The middle housing of an 850 W servo motor, 99 mm long within a 130 mm square, must grip a steel stator stack (118.165 to 118.27 mm across, 47 mm long, front face 31 mm from the housing's front) against 13.8 N m with both at 100 °C, and shed 80 W. End shields enter both ends on 117.93 mm spigots, 6 mm long with O-rings, each held by four M6 screws reaching up to 14 mm in, on a 134 mm circle starting 30° above horizontal on the right, seen from behind; M8 mounting screws on a 145 mm circle pass the corners. On top, 65 mm above the axis, lie a 25 x 37 mm label and a sealed pedestal 42 mm wide, 45.5 to 97 mm from the front, with M3 screws on a 29.36 mm square centred at 66.5 mm, an M4 earth screw at 63.5 mm and 4 mm right of the middle, seen from behind, and five leads rising behind the stack; 20,000 a year.

The section is the same from end to end, so I extrude it in 6063-T6, saw it and bore it. The bore is 118 H7, which leaves 0.13 to 0.27 mm of shrink on the stack. At 100 °C the loosest pair keeps 0.02 mm. Over the thinnest wall, 3.7 mm, that is still about 0.7 MPa of grip, or over 100 N m.

A lip of 116.8 mm behind the stack, from 78 mm on, stops it at the right depth. Three sides carry lengthwise fins, with grooves 2.2 mm deep in the middle and up to 8 mm towards one edge. Over the M6 holes they are only 1.8 mm deep, which leaves 2.2 mm of metal.

The top stays flat across the middle for pedestal and label. The corners are cut back to a 64 mm radius to clear the M8 heads. The lead slot, 17 x 12 mm, runs from 79 to 91 mm, so it ends 2 mm before the rear spigot and inside its O-ring.

CAD program (build123d, mm):

```python
"""Frame. Its front face is z = 0, with Z toward the rear, Y up, and X to the right as seen from behind.

STACK_AT, STACK_END, STOP_END, POWER_AT, EARTH_AT and LEAD_SLOT_AT count from the motor's
mounting face, which lies FLANGE_T (13 mm) ahead of the frame's front face.
"""

import functools
from math import atan2, cos, degrees, hypot, radians, sin, sqrt, tan
from build123d import *

SQUARE = 130
HALF = SQUARE / 2
ARM = 39                    # half width of the faces between the notched corners
NOTCH_R = 64                # floor of the notched corners
FLANGE_T = 13
FRAME_LEN = 99
LEAD_IN = 0.5
PITCH = {2.5: 0.45, 3: 0.5, 4: 0.7, 5: 0.8, 6: 1}                   # ISO 261 coarse
DRILL_POINT = 140
TIE_PCD = 134
TIE_ANGLE = 30
TIE_THREAD = 16
BORE_D = 118                                                         # frame bore H7
FIN_AT, FIN_T, FIN_ROOT_R, FIN_DEPTH = (0, 5.5, 11, 17, 23.5, 30.5), 2, 62.8, 8
EDGE_FIN_T, SHALLOW = 2.2, 1.8
TOP_GROOVES = ((29, 32.3), (34.1, 36.8))
RIB_PITCH, RIB_DEPTH, WALL_RIBS, NOTCH_RIBS = 1.6, 0.4, 8, 9
LEAD_SLOT_W, LEAD_SLOT_L, LEAD_SLOT_R, LEAD_SLOT_AT = 17, 12, 3.5, 98
EARTH_X, EARTH_AT = 4, 76.5
STOP_D, STOP_END, STOP_RAMP = 116.8, 103, 2                          # the stator's shoulder
SHEET_T = 0.5
SHEETS = 94
STACK_AT = 44
STACK_LEN = SHEETS * SHEET_T
STACK_END = STACK_AT + STACK_LEN
POWER_AT = 79.5
MS_HOLES = 29.36


def polar(r, angle):
    return r * cos(radians(angle)), r * sin(radians(angle))


def bolt_circle(pcd, count, start):
    return [polar(pcd / 2, start + k * 360 / count) for k in range(count)]


def turned(point, angle):
    return polar(hypot(*point), degrees(atan2(point[1], point[0])) + angle)


def slope(angle):
    return tan(radians(angle))


def tap_drill(size):
    return round(size - PITCH[size], 2)


def drill_depth(size, thread):
    """To the drill's point: three pitches of full diameter below the thread."""
    return round(thread + 3 * PITCH[size] + tap_drill(size) / 2 / slope(DRILL_POINT / 2), 1)


def half_section(points):
    """A half section (r, z) in the XZ plane, for a revolve about Z."""
    with BuildSketch(Plane.XZ) as section:
        Polygon(*points, align=None)
    return section.sketch


@functools.cache
def blind_hole(d, length, drill, depth):
    """From z = 0 downward: drilled to a depth, then tapped or reamed to d over a length."""
    core = drill / 2
    with BuildPart() as hole:
        revolve(half_section([(0, 0), (d / 2, 0), (d / 2, -length), (core, -length),
                              (core, core / slope(DRILL_POINT / 2) - depth), (0, -depth)]), Axis.Z)
    return hole.part


def tapped_hole(size, thread):
    return blind_hole(size, thread, tap_drill(size), drill_depth(size, thread))


TIE_HOLES = bolt_circle(TIE_PCD, 4, TIE_ANGLE)
MS_CORNERS = [(x * MS_HOLES / 2, y * MS_HOLES / 2) for x, y in ((-1, -1), (1, -1), (1, 1), (-1, 1))]


def frame_outline():
    """Corners of the extruded section, anticlockwise: three finned sides, the top with its edge grooves, and four ribbed corners."""
    def gaps_between(fins):
        edges = [-ARM + EDGE_FIN_T, *[y + way * FIN_T / 2 for y in fins for way in (-1, 1)], ARM - EDGE_FIN_T]
        return list(zip(edges[::2], edges[1::2]))

    def side(gaps):
        points = [(HALF - 0.4, -ARM), (HALF, -ARM + 0.4)]
        for y0, y1 in gaps:
            over_screw = y0 > FIN_AT[4]
            root = [HALF - SHALLOW if over_screw else max(sqrt(FIN_ROOT_R ** 2 - y * y), HALF - FIN_DEPTH) for y in (y0, y1)]
            points += [(HALF, y0 - 0.4), (HALF - 0.4, y0), (root[0] + 0.4, y0), (root[0], y0 + 0.4),
                       (root[1], y1 - 0.4), (root[1] + 0.4, y1), (HALF - 0.4, y1), (HALF, y1 + 0.4)]
        return points + [(HALF, ARM - 0.4), (HALF - 0.4, ARM)]

    wall = []
    for k in range(1, WALL_RIBS + 1):
        x = HALF - k * RIB_PITCH
        wall += [(x + 0.5, ARM), (x, ARM - RIB_DEPTH), (x - 0.5, ARM)]
    floor, step = [], degrees(RIB_PITCH / NOTCH_R)
    for k in range(NOTCH_RIBS):
        angle = 45 + (k - NOTCH_RIBS // 2) * step
        floor += [polar(NOTCH_R, angle - step * 0.3), polar(NOTCH_R - RIB_DEPTH, angle), polar(NOTCH_R, angle + step * 0.3)]
    wall.append((sqrt(NOTCH_R ** 2 - ARM ** 2), ARM))
    corner = wall + floor + [(y, x) for x, y in reversed(wall)]
    finned = gaps_between(sorted({way * y for y in FIN_AT for way in (-1, 1)}))
    top = [(-b, -a) for a, b in reversed(TOP_GROOVES)] + list(TOP_GROOVES)
    # the underside is finned like the flanks
    return [turned(p, 90 * k) for k, gaps in enumerate((finned, top, finned, finned)) for p in side(gaps) + corner]


PEDESTAL_HOLES = [(x, POWER_AT + z) for x, z in MS_CORNERS]


def frame_bore():
    """Corners (r, z) from the front: lead-in, the stator's seat, its shoulder, the rear spigot's seat, lead-in."""
    r, stop, seat_end, stop_end = BORE_D / 2, STOP_D / 2, STACK_END - FLANGE_T, STOP_END - FLANGE_T
    return [(r + LEAD_IN, 0), (r, 2 * LEAD_IN), (r, seat_end), (stop, seat_end), (stop, stop_end), (r, stop_end + STOP_RAMP),
            (r, FRAME_LEN - 2 * LEAD_IN), (r + LEAD_IN, FRAME_LEN)]


hole = tapped_hole(6, TIE_THREAD)
top = Plane(origin=(0, HALF, -FLANGE_T), x_dir=(-1, 0, 0), z_dir=(0, 1, 0))
with BuildPart() as frame:
    with BuildSketch():
        Polygon(*frame_outline(), align=None)
    extrude(amount=FRAME_LEN)
    revolve(half_section([(0, 0), *frame_bore(), (0, FRAME_LEN)]), Axis.Z, mode=Mode.SUBTRACT)
    with Locations(*[Pos(x, y, FRAME_LEN) for x, y in TIE_HOLES], *[Pos(x, y) * Rot(180, 0, 0) for x, y in TIE_HOLES]):
        add(hole, mode=Mode.SUBTRACT)
    # lead slot, pedestal screws and earth screw
    with BuildSketch(top):
        with Locations((0, LEAD_SLOT_AT)):
            RectangleRounded(LEAD_SLOT_W, LEAD_SLOT_L, LEAD_SLOT_R)
        with Locations(*PEDESTAL_HOLES):
            Circle(3 / 2)
        with Locations((-EARTH_X, EARTH_AT)):
            Circle(4 / 2)
    extrude(amount=-12, mode=Mode.SUBTRACT)

result = frame.part
```
